Operators of a desktop printer need its stop and start buttons, and its power inlet, in one housing at the machine's right side.

The frame offers two lugs, 10 mm across and 7 thick, with M3 threads, 88 mm apart fore and aft, their tops 43 mm above the desk. Everything is measured from the point midway between them.

Parts to hold:
- stop button, 16 mm neck, 30 mm head, 27 mm high over its panel and 34 mm deep behind it;
- start button, 12 mm neck, 23 mm deep;
- power socket, 12 mm neck with two flats 11 mm apart, reached from the rear.

Limits: the moving table passes 20 mm to the left; tilted, it also swings in over the pod, at least 50 mm above the lugs. Leads leave to the left, low down. A hand may strike the stop with 50 N, and pressing must not push the machine sideways. Nuts must be reachable at assembly.

Quantity: 100 a year.

Buttons that face up are pressed against the desk, so the machine does not slide. That makes the pod a box with its panel on top, open below so that nuts and contacts can be reached.

It is 36 mm wide, 72 long and 42 high with 2 mm walls. Its left wall stays 2 mm off the table's path. The panel lies 13 mm above the lugs and the lower edge 14 mm above the desk; the stop's contacts need 34 mm of that depth. The stop's head rises 27 mm over the panel and so ends at least 10 mm below the tilted table. That clears the head but not a hand on it, which the table could catch or keep off the stop. So while the table stands beside the pod, the controller must swing it out to the left only; with the bed turned half round, that prints the same.

The buttons stand 29 mm apart, so the stop's large head leaves room for a finger on the start. The socket's hole has flats, which keep it from turning. A low opening on the left lets the leads out.

Ears 10 mm wide and 4 thick rest on the lugs. A 50 N blow on the stop puts 35 N on the nearer one, 8 mm from the wall: about 11 MPa in the ear. The 2 mm wall takes the same 280 N mm, half above the ear and half below: over the ear's width about 21 MPa, under half of the 45 MPa or so that printed PA12 bears. Powder printing makes the shell in one piece.

The part in CadQuery (millimetres):

```python
"""Switch pod. The stop and start buttons face up beside the table, so that they are pressed against the desk. It is open below.

The origin is the middle of the panel's top, 13 mm above the point midway between the lugs; x points right, y to the rear and z up.
"""

import cadquery as cq

CLEAR = {2.2: 2.6, 2.9: 3.4, 3: 3.4, 4: 4.5, 5: 5.5}  # clearance holes
SOCKET_AT, STOP_AT, START_AT = (4, -28), -18, 11  # on the pod: x and z on its back, and y on its top
SOCKET_NECK = 12
SOCKET_FLATS = 11
STOP_NECK = 16
START_NECK = 12
POD_AT, POD_SIZE, POD_WALL, POD_EAR_Y, POD_SEAT, POD_EAR_T = (186, 58, 56), (36, 72, 42), 2, 44, 43, 4  # POD_AT is the middle of the pod's top in the machine's coordinates; its z and POD_SEAT count from the desk

(x, y, high), wall = (POD_SIZE[0] / 2, POD_SIZE[1] / 2, POD_SIZE[2]), POD_WALL
ear_z = POD_SEAT - POD_AT[2]
ears = [(0, side * POD_EAR_Y) for side in (-1, 1)]

pod = (
    cq.Workplane("XY", origin=(0, 0, -high))
    .rect(2 * x, 2 * y)
    .extrude(high)
    .edges("|Z")
    .fillet(4)
    .faces(">Z")
    .edges()
    .fillet(2)
)
lugs = cq.Workplane("XY", origin=(0, 0, ear_z)).slot2D(2 * POD_EAR_Y + 10, 10, 90).extrude(POD_EAR_T)
cavity = (
    cq.Workplane("XY", origin=(0, 0, -high))
    .rect(2 * (x - wall), 2 * (y - wall))
    .extrude(high - wall)
    .edges("|Z")
    .fillet(2)
)
pod = pod.union(lugs).cut(cavity)

pod = (
    pod.copyWorkplane(cq.Workplane("XY", origin=(0, 0, ear_z + POD_EAR_T)))
    .pushPoints(ears)
    .hole(CLEAR[3], POD_EAR_T)
    .copyWorkplane(cq.Workplane("XY"))
    .pushPoints([(0, STOP_AT)])
    .hole(STOP_NECK + 0.3, wall)
    .copyWorkplane(cq.Workplane("XY"))
    .pushPoints([(0, START_AT)])
    .hole(START_NECK + 0.3, wall)
)

back = cq.Workplane("XZ", origin=(SOCKET_AT[0], y, SOCKET_AT[1]))
socket = (
    back.circle(SOCKET_NECK / 2 + 0.15)
    .extrude(wall)
    .intersect(back.rect(2 * SOCKET_NECK, SOCKET_FLATS + 0.3).extrude(wall, combine=False))
)
leads = cq.Workplane("YZ", origin=(-x, -4, 3 - high)).slot2D(32 + 18, 18).extrude(wall)  # way out for the leads

result = pod.cut(socket).cut(leads)
```
